- Soft strip that closes the joint between a pool robot's flat floor and the rigid bar behind its suction slot, and shows a soft edge behind that bar.
- Datum: the middle of three 2.9 mm screws that hold the bar up to the floor. The others are 84.5 mm to each side, in line.
- The bar reaches 9 mm ahead of the screw line and 4 mm behind it. It keeps its full depth for 99 mm to each side and ends at 118.5. The suction slot ahead of it reaches 102.5 mm to each side.
- Gap between bar and floor: 1.5 mm.
- Behind the bar the floor is flat and free for 7 mm.
- Load: light suction and brushing debris. Always in chlorinated or salt water.
- 20,000 a year.

The gap is flat and the load is light, so this is a flat piece cut from 1.5 mm EPDM sheet on a steel-rule die. EPDM stands pool chemicals, and a flat blank needs no mould.

It is 208 × 14 mm with 3 mm corners. The length covers the slot with 1.5 mm to spare at each end; the last 14.5 mm of the joint at each end of the bar lie beside the slot and stay open. That misses the need to close the joint: the strip must run on to 118.5 mm at each side, its added ends cut to the outline of the bar's. The front edge stops 7.5 mm ahead of the screws, 1.5 mm short of the bar's edge, so no rubber hangs into the suction slot. The back edge lies 6.5 mm behind the screws and shows 2.5 mm past the bar.

Three 3.4 mm holes clear the 2.9 mm screws, which also locate the strip. The rear edge has six half-round notches of 1.5 mm radius.

The part in build123d (millimetres):

```python
"""Intake lip. Notched rubber skirt between the floor and the bar.

The origin is the robot's: the middle screw stands at (0, -57.5), +y is ahead, and z = 0 is the face that lies on the bar.
"""

import math
from build123d import *

SUB = Mode.SUBTRACT
UP, DOWN, AHEAD, ASTERN = (0, 0, 1), (0, 0, -1), (0, 1, 0), (0, -1, 0)
SIDES = (1, -1)  # right, left
WALL = 3
DRAFT = 0.6
SHUT_OFF = 4  # degrees, where the mould's halves shut on each other
LEAN, STEEP, SHUT = (math.tan(math.radians(a)) for a in (DRAFT, 2 * DRAFT, SHUT_OFF))
WHEEL_AXIS = (74, 76)
BRUSH_AXIS = (196, 46)
PUMP_X, PUMP_Y = 88, 74
MODULE = 2
RING_TEETH, PINION_TEETH, BRUSH_TEETH = 60, 18, 22
ARM_GEAR_X = 131
RING_SPAN = MODULE * (RING_TEETH - PINION_TEETH) / 2
IDLER_SPAN = MODULE * (PINION_TEETH + BRUSH_TEETH) / 2
ARM_SPAN = IDLER_SPAN + MODULE * BRUSH_TEETH
REACH = math.dist(WHEEL_AXIS, BRUSH_AXIS)
TAKE_OFF_ANGLE = -math.degrees(math.asin((WHEEL_AXIS[1] - BRUSH_AXIS[1]) / REACH) + math.acos((RING_SPAN**2 + REACH**2 - ARM_SPAN**2) / (2 * RING_SPAN * REACH)))
MOTOR_AXIS = (WHEEL_AXIS[0] - RING_SPAN, WHEEL_AXIS[1])
TAKE_OFF_AXIS = (WHEEL_AXIS[0] + RING_SPAN * math.cos(math.radians(TAKE_OFF_ANGLE)), WHEEL_AXIS[1] + RING_SPAN * math.sin(math.radians(TAKE_OFF_ANGLE)))
ARM_ANGLE = math.degrees(math.atan2(BRUSH_AXIS[1] - TAKE_OFF_AXIS[1], BRUSH_AXIS[0] - TAKE_OFF_AXIS[0]))
ARM_JOINT = 142.5
ARM_END = 145
TUB_X = 152
TUB_Y = 143
TUB_BACK = -172
TUB_Z = 18
TUB_TOP = 155
LEDGE_Z = 100
WELL_X = 142.5
WELL_YS = (71, -23)
THROAT_BACK = -46
STUB_END = 186
POST_X = 175.5
CORE_X = 117
CORE_BACK = -3
CORE_FRONT = 128.5
CORE_Z = 30
CORE_TOP = 116
COVER_T = 4
FOOT_X = 138
CUP_DEPTH = 13
CUP_FLANGE = 4
CUP_BOLT_R = 33
DRIVE_FACE = 114
PUMP_FACE = 115
BOARD_T = 1.6
BOARD_Y = 26
BOARD_Z = 110
BOARD_HOLES = [(x, y) for x in (-90, -30, 30, 90) for y in (-18.5, 18.5)]
DUCT_FOOT_R = 45
DUCT_FOOT_Z = 130
DECK_TOP = TUB_TOP + WALL
HUMP_Z = 267.2
BEZEL_Z = HUMP_Z
GRIP_Z = 221
BASKET_RIM = DECK_TOP + 5
NECK_Z = 66
BROW_Z = 194
LINK_Y, LINK_Z = 188, 140
GRAB_X = 81.5
GRAB_Y = -91.5
BAY_SCREW = (26, -192)
GRIP_X = 64.5
TIE_Y = 149.6
NECK_STUDS = [(x, THROAT_BACK - 6) for x in (-80, -40, 0, 40, 80)]


def both(*points):
    """The points and their mirror images on the left."""
    return [(s * p[0], *p[1:]) for s in SIDES for p in points]


def on_arm(along, across):
    """(y, z) of a point on a front arm, from its input gear."""
    a = math.radians(ARM_ANGLE)
    return TAKE_OFF_AXIS[0] + along * math.cos(a) - across * math.sin(a), TAKE_OFF_AXIS[1] + along * math.sin(a) + across * math.cos(a)


def around(centre, r, angles):
    return [(centre[0] + r * math.cos(math.radians(a)), centre[1] + r * math.sin(math.radians(a))) for a in angles]


def tub_inside(z):
    """Half the inner width of the tub at that height."""
    return TUB_X - 3.7 + (z - TUB_Z) * LEAN


def tub_front(z):
    """Half its inner length."""
    return TUB_Y - 3.7 + (z - TUB_Z) * LEAN


def upright(way, points):
    return [(p, way) for p in points]


def sideways(sign, points):
    return [(p, (sign * math.copysign(1, p[0]), 0, 0)) for p in both(*points)]


DIAGONALS, DUCT_FEET = (45, 135, 225, 315), (90, 180, 270)
ARM_BOLTS = [(s, t) for s in (17, 62) for t in (19.6, -19.6)]
SIDE_SCREW_Y = 29.5
FLANGE_BOLTS = [(x, y) for x in (-112, -78, -38, 0, 38, 78, 112) for y in (CORE_BACK - 6.5, CORE_FRONT + 6.5)] + both(*[(CORE_X + 6.5, y) for y in (SIDE_SCREW_Y, 68, 108)])
SCREWS = {
    "Well screw": (4.2, 16, 6, upright(UP, both(*[(WELL_X, y, TUB_TOP - WALL) for y in WELL_YS]))),
    "Tie screw": (4.2, 16, 3.7, upright(UP, both((GRIP_X, TIE_Y, LEDGE_Z)))),
    "Strip screw": (2.9, 13, 5, upright(UP, [(x, -57.5, TUB_Z - 5) for x in (-84.5, 0, 84.5)])),
    "Rest screw": (3.5, 13, 3, upright(UP, both((52, -73, TUB_Z + 3)))),
    "Skid screw": (3.5, 9.5, 2.5, upright(DOWN, both((30, -93, 26.5), (95, -93, 26.5), (116, -124, 29)))),
    "Support screw": (2.9, 9.5, 3.3, [((0, s * tub_front(z - 2), z), (0, s, 0)) for s in SIDES for z in (36, 66)]),
    "Fascia screw": (4.2, 32, 22, upright(AHEAD, both(*[(128, tub_front(137), z) for z in (133, 146)]))),
    "Bumper screw": (4.2, 32, 22, upright(ASTERN, both((45, TUB_BACK + 2.6, 128), (92, TUB_BACK + 2.6, 128)))),
    "Frame screw": (4.2, 16, 2.7, sideways(1, [(tub_inside(z - 2), y, z) for y, z in ((100, 110), (48, 48), (-46, 100), (-46, 46), (-125, 76))])),
    "Arm screw": (3.5, 22, TUB_X - ARM_JOINT, sideways(-1, [(TUB_X, *on_arm(*p)) for p in ARM_BOLTS[:2]])),
    "Arm cover screw": (2.9, 13, 2.2, sideways(-1, [(ARM_END - WALL, *on_arm(*p)) for p in ARM_BOLTS[2:]])),
    "Gear screw": (3.5, 13, 3, sideways(1, [(ARM_GEAR_X, *TAKE_OFF_AXIS)])),
    "Disc screw": (4.2, 16, 3, sideways(-1, [(STUB_END + WALL, *WHEEL_AXIS)])),
    "Side screw": (4.2, 16, 2.5, sideways(-1, [(POST_X + 2.5, y, z) for y, z in ((-16, 102), (-16, 32), (-140, 46))])),
    "Core screw": (3.5, 13, 4, upright(DOWN, both((20, 151, CORE_TOP), (FOOT_X, 0, CORE_Z + 4)))),
    "Flange screw": (3.5, 13, COVER_T, upright(DOWN, [(x, y, CORE_TOP + COVER_T) for x, y in FLANGE_BOLTS])),
    "Drive screw": (3.5, 13, CUP_FLANGE, sideways(-1, [(DRIVE_FACE + CUP_DEPTH + CUP_FLANGE, *p) for p in around(MOTOR_AXIS, CUP_BOLT_R, DIAGONALS)])),
    "Pump screw": (3.5, 13, CUP_FLANGE, upright(DOWN, both(*[(*p, PUMP_FACE + CUP_DEPTH + CUP_FLANGE) for p in around((PUMP_X, PUMP_Y), CUP_BOLT_R, DIAGONALS)]))),
    "Duct screw": (3.5, 13, 3, upright(DOWN, both(*[(*p, DUCT_FOOT_Z + WALL) for p in around((PUMP_X, PUMP_Y), DUCT_FOOT_R, DUCT_FEET)]))),
    "Case screw": (3.5, 13, 3, upright(DOWN, both((67, 60, CORE_Z + 18), (67, 112, CORE_Z + 18)))),
    "Board screw": (2.9, 9.5, BOARD_T, upright(UP, [(x, BOARD_Y + y, BOARD_Z - BOARD_T) for x, y in BOARD_HOLES])),
    "Shell screw": (3.5, 13, 3, upright(UP, both((175, 31, TUB_TOP), (161, -100, TUB_TOP), (98, 169, 209)))),
    "Insert screw": (3.5, 13, 3, upright(UP, both((168, -28, TUB_TOP - WALL)))),
    "Bay screw": (3.5, 13, 3, upright(UP, both((*BAY_SCREW, TUB_TOP)))),
    "Handle screw": (4.2, 19, 5.6, upright(UP, both((GRIP_X, 164, GRIP_Z - 5.6)))),
    "Tower screw": (3.5, 19, 9, upright(UP, both((46, 20, 237)))),
    "Tray screw": (2.9, 13, 7, upright(UP, both((107, 140, 217)))),
    "Bezel screw": (2.9, 9.5, 2.6, upright(UP, both((28.5, 9, BEZEL_Z - 2.6), (26.5, 33, BEZEL_Z - 2.6)))),
    "Spine screw": (2.9, 13, 4.5, upright(UP, both((27, -29.5, 245.5)))),
    "Pad screw": (2.9, 16, 7, upright(UP, both((10, -153, 203.5)))),
    "Flap screw": (2.9, 9.5, 0.8, upright(DOWN, [(*q, NECK_Z + 2) for q in NECK_STUDS])),
    "Grab screw": (3.5, 13, 2.2, upright(UP, both((GRAB_X - 9, GRAB_Y, BASKET_RIM)))),
    "Sensor screw": (2.9, 13, 3, upright(AHEAD, both((27, 196, BROW_Z), (44, 196, BROW_Z)))),
    "Link screw": (2.9, 9.5, 2.5, upright(AHEAD, both((21, LINK_Y + 7, LINK_Z)))),
}


def seats(name, side=0):
    """(head, way) of the screws of that name, on one side or on both."""
    return [(Vector(at), Vector(way)) for at, way in SCREWS[name][3] if at[0] * side >= 0]


with BuildPart() as p:
    with BuildSketch():
        with Locations((0, -57)):
            RectangleRounded(208, 14, 3)
        with Locations([(at.X, at.Y) for at, _ in seats("Strip screw")]):
            Circle(1.7, mode=SUB)
        with Locations([(k * 21, -64) for k in (-3, -2, -1, 1, 2, 3)]):
            Circle(1.5, mode=SUB)
    extrude(amount=1.5)

result = p.part
```
